Under the lift motor of a soil testing rig lies a housing full of wiring. It is open at the top, and rain runs down the motor into it. This piece closes it. Measure forwards from the inside of the rear wall, and to the right from the inside of the left wall.

- Walls: 2 mm steel sheet. The front wall's inside is 130 mm forwards; the corners have a 2 mm inside radius. The front wall ends 134 mm to the right. From 170 mm on, a screwed-on shield stands there instead, its inside 132 mm forwards.
- Bulkhead: stands across the housing, 117 to 119 mm to the right, and seals against this piece's underside. All the wiring is to the left of it. To the right of it turns the lift chain's sprocket, whose teeth reach up to 4.4 mm below the walls' top edge.
- Right end: the flat face of a gear case, 268 mm to the right.
- Motor: its flat underside is 2 mm above the walls' top edge, and its fan cowl comes down level with that edge.
- Lift chain: runs upright at the front, 158 mm to the right. It reaches back to 124.5 mm and is 17.6 mm wide. It must not touch.
- Cable: a motor lead comes down 110 mm forwards and 38 mm to the right, in a grommet for a 20 mm hole.
- 60 a year.

The motor's fan cowl comes down to the level of the walls' top edge, so a lid that laps over the walls is out. I put a flat sheet between them, its top 1 mm below their top edge, and weld it to the walls. Its underside then clears the sprocket by 1.9 mm. It carries no load, so 1.5 mm DC01 will do, laser cut and painted with the housing.

The sheet measures 130 x 268 mm and fills the space from wall to wall and up to the gear case. Past the end of the front wall its front edge is free and stands 2 mm behind the shield. Rain that gets through there, or through the chain's notch, falls on the sprocket; the bulkhead keeps it off the wiring. The two corners at the left wall are rounded to 2 mm to sit in the housing's bends.

A notch in the front edge lets the chain by. It is 8 mm deep and 24 mm wide, which leaves 2.5 mm behind the chain and about 3 mm on each side, so a swaying chain doesn't saw into the sheet. One 20 mm hole takes the grommet, which seals round the lead.

The model, in CadQuery:

```python
"""Lift roof.

x points forwards and y to the left. The inside of the rear wall is at x = -198, that of the left wall at y = 158.
z = 0 is the sheet's underside, 2.5 below the walls' top edge.
"""

import cadquery as cq

unit_front = -66
unit_rear = -200
unit_half = 160
case_y = -110
roof_way = (-88, 120)
chain_gap = 12

front, rear, side = unit_front - 2, unit_rear + 2, unit_half - 2  # under the motor

notch = (
    cq.Workplane("XY")
    .box(8, 2 * chain_gap, 1.5, centered=(False, True, False))
    .edges("|Z and <X")
    .fillet(2)
    .translate((front - 8, 0, 0))
)

result = (
    cq.Workplane("XY")
    .box(front - rear, side - case_y, 1.5, centered=False)
    .translate((rear, case_y, 0))
    .edges("|Z and >Y")
    .fillet(2)
    .cut(notch)
    .faces(">Z")
    .workplane(origin=(0, 0, 0))
    .pushPoints([roof_way])
    .hole(20)
)
```
